A folding six-rotor aircraft is built round two decks; this is the upper one. Datum: its centre, seen from above with the nose toward you: x right, y aft, in mm. Arms lie at 0°, 60° … 300°.
- Each arm has two 5 thick cheeks at ±20 across, with M2.5 screws at radii 140 and 161 and 4 long tabs at 155.5. Its 28 wide lug pushes inward on the edge at radius 168 with 490 N.
- Each arm's lock has an M3 pivot at radius 152, a 4 mm peg 8 from it that sweeps from inward through 90° anticlockwise, and a ball detent at 163.5.
- Battery bays, midway between arms: 2.9 mm screws at radius 140, ±43.5 across; edge within radius 151.
- M3 screws from above, unreachable below: (±97, 0), (±44, 83), (±29, 44), (±29, −18), (±11, −127), (±48, 107), (±70, 107).
- Grommet for a 20 hole at (0, 67).
- Two electronic units, 13 in x by 40 in y, are taped onto the plate at (±50, −8) and need whole sheet under them.
- Light; a lid keeps rain off the middle; 300 yearly.

The hardest load is the arm's lug on the edge. In 1.5 mm sheet it bears on 28 × 1.5 = 42 mm², so 490 N gives 12 MPa, low for 6061-T6. The plate is flat and full of holes, so it is laser cut.

The outline has six lobes, 58 mm wide, that end square at radius 168 to meet the lugs. Between them it steps back to flats at 151 for the bays. Slots of 4.2 × 5.2 mm take the cheeks' tabs and locate them before any screw goes in.

Fourteen holes of 4.2 mm take M3 clinch nuts, because nobody can hold a nut below. They are drilled after cutting.

Each lock's peg runs in a curved slot 4.4 mm wide. The slot's ends stop the lock, so it needs no separate stops. A 2 mm hole catches the detent's ball. Four windows with 4 mm corners take out weight in the middle, away from the lobes.

CAD program (FreeCAD, mm):

```python
"""Upper plate."""

import FreeCAD as App
import Part
from FreeCAD import Vector
from math import cos, degrees, radians, sin, tan

CLEAR = {2.2: 2.5, 2.5: 2.9, 2.9: 3.2, 3: 3.4, 4: 4.5}  # clearance hole for each screw
CLINCH_HOLE = 4.2  # for an M3 self-clinching nut
PLATE_T = 1.5
LOBE_R, LOBE_HALF = 168, 29
FLAT_R, FLAT_HALF = 151, 42
DECK_HOLE_Y, LEAD_HOLE = 67, 20  # leads from the deck to the power board
DECK_WINDOWS = [[(0, -58), (22, -58), (22, 48), (0, 48)], [(0, -108), (38, -108), (42, -74), (0, -74)], [(62, -45), (88, -30), (88, 34), (58, 68), (41, 68), (41, 18), (62, 18)]]
CHEEK_T = 5
CHEEK_Y = 20
CHEEK_SCREW_R, CHEEK_TAB_R, CHEEK_TAB = (140, 161), 155.5, 4
LOCK_R = 152
LOCK_PEG, LOCK_PEG_R, LOCK_TURN = 4, 8, 90  # the peg runs in a slot of the upper plate
DETENT_R = 11.5
DETENT_HOLE = 2
BAY_BOSS_Y = 43.5
BAY_TOP_BOSS = 140
COVER_SCREWS = [(97, 0), (-97, 0), (44, 83), (-44, 83)]
TRAY_SCREWS = [(29, 44), (-29, 44), (29, -18), (-29, -18)]
MASTS = [(0, -127, 0), (59, 107, 0), (-59, 107, 180)]  # place, and the way that each folds
FOOT_SCREW_X = 11


def polar(r, angle, across=0):
    """The point r along the ray at this angle, and so far across it."""
    c, s = cos(radians(angle)), sin(radians(angle))
    return r * c - across * s, r * s + across * c


def outline(points, radius):
    """A closed wire through the points, with rounded corners."""
    points = [Vector(x, y, 0) for x, y in points]
    arcs = []
    for before, p, after in zip([points[-1], *points[:-1]], points, [*points[1:], points[0]]):
        u = (before - p).normalize()
        v = (after - p).normalize()
        half = u.getAngle(v) / 2
        setback = radius / tan(half)
        middle = p + (u + v).normalize() * (radius / sin(half) - radius)
        arcs.append((p + u * setback, middle, p + v * setback))
    edges = []
    for arc, following in zip(arcs, [*arcs[1:], arcs[0]]):
        edges.append(Part.Arc(*arc).toShape())
        edges.append(Part.LineSegment(arc[2], following[0]).toShape())
    return Part.Wire(edges)


ARM_ANGLES = range(0, 360, 60)
BAY_ANGLES = range(30, 360, 60)
SIDES = (1, -1)
CHEEK_SCREWS = [polar(r, a, s * CHEEK_Y) for a in ARM_ANGLES for s in SIDES for r in CHEEK_SCREW_R]
BAY_TOP_SCREWS = [polar(BAY_TOP_BOSS, a, s * BAY_BOSS_Y) for a in BAY_ANGLES for s in SIDES]
FOOT_SCREWS = [(x + s * FOOT_SCREW_X, y) for x, y, _ in MASTS for s in SIDES]
DECK_NUTS = FOOT_SCREWS + COVER_SCREWS + TRAY_SCREWS
LOCK_PIVOTS = [polar(LOCK_R, a) for a in ARM_ANGLES]
DETENTS = [polar(LOCK_R + DETENT_R, a) for a in ARM_ANGLES]


def plate_outline(windows):
    """With its windows, and the slots for the cheeks' tabs."""
    wires = [outline([p for a in ARM_ANGLES for p in (
        polar(LOBE_R, a, -LOBE_HALF), polar(LOBE_R, a, LOBE_HALF),
        polar(FLAT_R, a + 30, -FLAT_HALF), polar(FLAT_R, a + 30, FLAT_HALF))], 4)]
    for points in windows:
        right = [(x, y) for x, y in points if x]
        left = [(-x, y) for x, y in reversed(right)]
        for corners in (right, left) if right == points else (right + left,):
            wires.append(outline(corners, 4))
    dx, dy = (CHEEK_TAB + 0.2) / 2, (CHEEK_T + 0.2) / 2
    for a in ARM_ANGLES:
        for s in SIDES:
            corners = [Vector(*polar(CHEEK_TAB_R + i * dx, a, s * CHEEK_Y + j * dy), 0)
                       for i, j in ((-1, -1), (1, -1), (1, 1), (-1, 1))]
            wires.append(Part.makePolygon(corners + corners[:1]))
    return wires


def peg_slot(pivot, start, end, width):
    """An arc slot round the pivot, with round ends."""
    def at(r, angle, across=0):
        return Vector(*pivot, 0) + Vector(*polar(r, angle, across), 0)

    w = width / 2
    inner, outer = LOCK_PEG_R - w, LOCK_PEG_R + w
    middle = (start + end) / 2
    return Part.Wire([
        Part.Arc(at(outer, start), at(outer, middle), at(outer, end)).toShape(),
        Part.Arc(at(outer, end), at(LOCK_PEG_R, end, w), at(inner, end)).toShape(),
        Part.Arc(at(inner, end), at(inner, middle), at(inner, start)).toShape(),
        Part.Arc(at(inner, start), at(LOCK_PEG_R, start, -w), at(outer, start)).toShape(),
    ])


wires = plate_outline(DECK_WINDOWS)
for places, d in ((CHEEK_SCREWS, CLEAR[2.5]), (BAY_TOP_SCREWS, CLEAR[2.9]), (DECK_NUTS, CLINCH_HOLE), (LOCK_PIVOTS, 3.1),
                  (DETENTS, DETENT_HOLE), ([(0, DECK_HOLE_Y)], LEAD_HOLE)):
    for x, y in places:
        wires.append(Part.Wire([Part.makeCircle(d / 2, Vector(x, y, 0))]))
short = degrees(0.15 / LOCK_PEG_R)  # the slot is wider than the peg, and its ends stop it
for a, pivot in zip(ARM_ANGLES, LOCK_PIVOTS):
    wires.append(peg_slot(pivot, a + 180 + short, a + 180 + LOCK_TURN - short, LOCK_PEG + 0.4))

plate = Part.makeFace(wires, "Part::FaceMakerBullseye").extrude(Vector(0, 0, PLATE_T))

result = plate
Part.show(result)
```
